- Holds a turning camera unit in the belly of a drone, on rubber dampers.
- Datum: the pan axis, and z up from the wing's chord plane.
- Belly plate: 127 mm hole, underside at z = -23.9, 3 mm thick; the well is glued into it.
- The camera's fork, 118 mm across, turns below z = -13.5 and needs 2 mm clearance all round.
- The fixed motor housing, 62 mm across, passes up through the middle.
- Four dampers stand at x, y = ±35.5, z = 26, on M3 threaded inserts 6 mm long.
- A rubber ring, 70 mm outside and 3 mm thick, lies round the housing at z = 1 to 4 as a side stop.
- Four screws at (±50, ±14) in the fork are driven from above.
- A tray above, underside at z = -2, has a 96 mm square opening.
- Under the tray, at (-33, -57), a nut's flange, 9 mm across, reaches down to z = -3.
- Worst load: 1.5 kg at 15 g, 220 N sideways, centred at z = -72.
- Rain and spray from below. 200 a year.

Cup, posts and stop ring in one piece suit powder printing in PA12, and nothing has to be aligned afterwards.

The cup's wall is 126.7 mm outside and 123 mm inside, so the fork has 2.5 mm all round. A 130 mm collar bears on the plate's underside and sets the height. The 2 mm roof ends at z = -3.5, 1.5 mm under the tray; only what fits the tray's opening rises above it. The nut under the tray sets this height: it laps the roof's edge by 1.2 mm, and a roof that ended at z = -3 would touch it. This one passes 0.5 mm below it.

The side stop's seat is a ring of 75 mm outside and 70.2 mm inside, low on the roof, so the 220 N goes into the cup and does not bend the posts. The load also tips the unit: 220 × 74.5 / 71 / 2 ≈ 115 N on each post. At 14 mm across they carry that easily, and an 88 mm ring, 1.5 mm thick, ties them together.

Four 8 mm holes in the roof let a driver reach the fork's screws. Left open, they would let spray that gets past the fork rise into the drone. So once the screws are in, and before the unit goes into the drone, each hole is covered from above with a 14 mm disc of waterproof tape, at most 0.2 mm thick.

The model, in CadQuery:

```python
"""Turret well."""

import cadquery as cq

BOND = 0.1
BELLY = -24
HATCH_Z = BELLY + BOND
COLLAR_D = 130
COLLAR_Z = -28
WELL_D = 126.7
WELL_BORE = 123
WELL_ROOF = (-5.5, -3.5)  # passes 0.5 below the nut under the tray
SNUBBER, SNUBBER_Z = (62.6, 70, 3), 1  # rubber ring round the pan housing: bore, outside, thickness
DAMPER_SPOTS = [(x, y) for x in (-35.5, 35.5) for y in (-35.5, 35.5)]
DAMPER_Z = (26, 34)
CHEEK_SCREW = (50, 14)


def level(z):
    return cq.Workplane("XY", origin=(0, 0, z))


CHEEK_SPOTS = [(x * CHEEK_SCREW[0], y * CHEEK_SCREW[1]) for x in (1, -1) for y in (1, -1)]

PROFILE = [  # diameter, z
    (COLLAR_D - 2, COLLAR_Z), (COLLAR_D, COLLAR_Z + 1), (COLLAR_D, HATCH_Z), (WELL_D, HATCH_Z),
    (WELL_D, WELL_ROOF[1] - 0.8), (WELL_D - 1.6, WELL_ROOF[1]),
    (66, WELL_ROOF[1]), (66, WELL_ROOF[0]), (WELL_BORE, WELL_ROOF[0]), (WELL_BORE, COLLAR_Z)]

well = (
    cq.Workplane("XZ")
    .polyline([(d / 2, z) for d, z in PROFILE])
    .close()
    .revolve(360, (0, 0, 0), (0, 1, 0))
)

# ring that ties the posts
well = well.union(level(WELL_ROOF[1]).circle(88 / 2).circle(85 / 2).extrude(14 - WELL_ROOF[1]))

snubber_top = SNUBBER_Z + SNUBBER[2]
seat = (
    level(WELL_ROOF[1])
    .circle(75 / 2)
    .circle(66 / 2)
    .extrude(snubber_top - WELL_ROOF[1])
    .cut(level(SNUBBER_Z).circle((SNUBBER[1] + 0.2) / 2).extrude(SNUBBER[2]))
)
well = well.union(seat)

posts = level(WELL_ROOF[1]).pushPoints(DAMPER_SPOTS).circle(14 / 2).extrude(DAMPER_Z[0] - WELL_ROOF[1])

result = (
    well
    # the driver's way to the fork's screws, taped over once they are in
    .copyWorkplane(level(WELL_ROOF[1]))
    .pushPoints(CHEEK_SPOTS)
    .hole(8, WELL_ROOF[1] - WELL_ROOF[0])
    .union(posts)
    .copyWorkplane(level(DAMPER_Z[0]))
    .pushPoints(DAMPER_SPOTS)
    .hole(4, 8)
)
```
